Inside a pet ball, a motor box hangs on the ball's axis and turns the shell. This part takes the torque from the motor's pinion to the shell and is the box's bearing at that pole. Heights are from the floor of the shell's socket.

- Socket: 6.7 mm square, mouth at 5.4, with a recess in its floor 2.6 across and 0.5 deep. The part must lift out by hand.
- Box seats: 8 mm bores at 6 to 9 and 13.4 to 15.7, split lengthwise, greased.
- Pinion: 12 teeth, module 0.5, 20 degrees, shift +0.25, parallel at 15 mm, from 9.6 to 15.1. The ratio is 4.
- Room for teeth: 25.7 mm across, from 9.2 to 13.2.
- 14.4 mN m peak, up to 2,250 rpm, both ways.
- A fall puts 220 N sideways at height 3.9.
- 200,000 a year.

Because the seats are split, wheel, journals and drive head can be one piece, laid in sideways. Injection-moulded PA6 suits greased sliding and takes knocks.

A ratio of 4 gives 48 teeth, with a shift of -0.25 to match the pinion: 24.75 mm over the tips. The journals are 7.8 mm in their 8 mm seats. Collars of 10 mm on both sides of the teeth leave 0.2 mm to each seat and take the end thrust.

The head is 6.5 mm square with its corners rounded to the journal's size, and its end is chamfered to find the socket. In a fall, 220 N acts 2.1 mm outside the seat. Even counted as a round 6.5 mm tube, the head sees about 19 MPa.

A 4 mm bore from the hub end and a web sunk to 1.6 mm keep most walls between about 1.5 and 2 mm, against sinks; at the collars it is 3. The gate sits in the head's end, where the socket's recess clears its stub.

CAD program (FreeCAD, mm):

```python
"""Output wheel."""

import math
import FreeCAD as App
import Part
from FreeCAD import Vector

DRAFT, RIB_DRAFT = 1, 0.5
SOCKET_FLOOR = -35
PLAY, LEAD_IN = 0.2, 0.5  # slope of the rim's inside, and chamfers of the drive head
FIT = 0.1
MODULE = 0.5
WHEEL_TEETH = 48
SHIFT = 0.25
BACKLASH = 0.1
WHEEL_BOTTOM, WHEEL_WIDTH, WEB, RIM_R = -25.3, 3, 1.6, 9.7
JOURNAL_D, THRUST_D, THRUST_LOW, THRUST_HIGH, HUB_TOP, HUB_BORE = 7.8, 10, -25.8, -21.8, -19.8, 4
SQUARE, SQUARE_TOP = 6.5, -29.1


def tan(degrees):
    return math.tan(math.radians(degrees))


def profile(outline, y=0):
    """A face parallel to the XZ plane from (x, z) corners."""
    points = [Vector(x, y, z) for x, z in outline]
    return Part.Face(Part.makePolygon(points + points[:1]))


def turned(outline):
    """A solid of revolution about z from (radius, height) corners."""
    return profile(outline).revolve(Vector(0, 0, 0), Vector(0, 0, 1), 360)


def gear_outline(teeth, shift, first):
    """Involute teeth of 20 degrees, the first at that angle."""
    pitch_r = MODULE * teeth / 2
    base, root, tip = pitch_r * math.cos(math.radians(20)), pitch_r - (1.25 - shift) * MODULE, pitch_r + (1 + shift) * MODULE
    thickness = MODULE * (math.pi / 2 + 2 * shift * tan(20)) - BACKLASH / 2

    def flank(r, way, middle):
        pressure = math.acos(min(base / r, 1))
        half = thickness / (2 * pitch_r) + tan(20) - math.radians(20) - (math.tan(pressure) - pressure)
        angle = middle + way * half
        return Vector(r * math.cos(angle), r * math.sin(angle), 0)

    def involute(way, middle):
        curve = Part.BSplineCurve()
        curve.interpolate([flank(base + (tip - base) * (k / 5) ** 1.5, way, middle) for k in range(6)])
        return curve.toShape()

    step = 2 * math.pi / teeth
    edges = []
    for i in range(teeth):
        middle = math.radians(first) + i * step
        gap = middle + step / 2
        edges += [
            # radial below the base circle
            Part.LineSegment(flank(root, -1, middle), flank(base, -1, middle)).toShape(),
            involute(-1, middle),
            Part.LineSegment(flank(tip, -1, middle), flank(tip, 1, middle)).toShape(),
            involute(1, middle),
            Part.LineSegment(flank(base, 1, middle), flank(root, 1, middle)).toShape(),
            Part.Arc(flank(root, 1, middle), Vector(root * math.cos(gap), root * math.sin(gap), 0),
                     flank(root, -1, middle + step)).toShape(),
        ]
    return Part.Face(Part.Wire(edges))


def make_output_wheel():
    """Wheel, journals and square drive head in one, at their heights on the polar axis; z = 0 is the ball's centre, 35 above the socket's floor."""
    top, journal, thrust = WHEEL_BOTTOM + WHEEL_WIDTH, JOURNAL_D / 2, THRUST_D / 2
    teeth = gear_outline(WHEEL_TEETH, -SHIFT, 180 / WHEEL_TEETH)
    wheel = teeth.translated(Vector(0, 0, WHEEL_BOTTOM)).extrude(Vector(0, 0, WHEEL_WIDTH))
    wheel = wheel.cut(turned([(0, WHEEL_BOTTOM + WEB), (RIM_R - PLAY, WHEEL_BOTTOM + WEB), (RIM_R, top), (0, top)]))
    wheel = wheel.fuse(turned([(0, SOCKET_FLOOR), (journal, SOCKET_FLOOR), (journal, THRUST_LOW), (thrust, THRUST_LOW), (thrust, THRUST_HIGH),
                               (journal, THRUST_HIGH), (journal, HUB_TOP - FIT), (journal - FIT, HUB_TOP), (0, HUB_TOP)])).removeSplitter()
    flat, length = SQUARE / 2, SQUARE_TOP - SOCKET_FLOOR
    facet = profile([(flat - LEAD_IN, SOCKET_FLOOR), (thrust, SOCKET_FLOOR), (thrust, SQUARE_TOP), (journal + FIT, SQUARE_TOP),
                     (flat + length * tan(RIB_DRAFT), SQUARE_TOP - LEAD_IN), (flat, SOCKET_FLOOR + LEAD_IN)],
                    -thrust).extrude(Vector(0, 2 * thrust, 0))
    for i in range(4):
        wheel = wheel.cut(facet.rotated(Vector(0, 0, 0), Vector(0, 0, 1), 90 * i))
    floor = SOCKET_FLOOR + WEB
    return wheel.cut(turned([(0, floor), (HUB_BORE / 2 - (HUB_TOP - floor) * tan(DRAFT), floor), (HUB_BORE / 2, HUB_TOP), (0, HUB_TOP)]))


result = make_output_wheel()
Part.show(result)
```
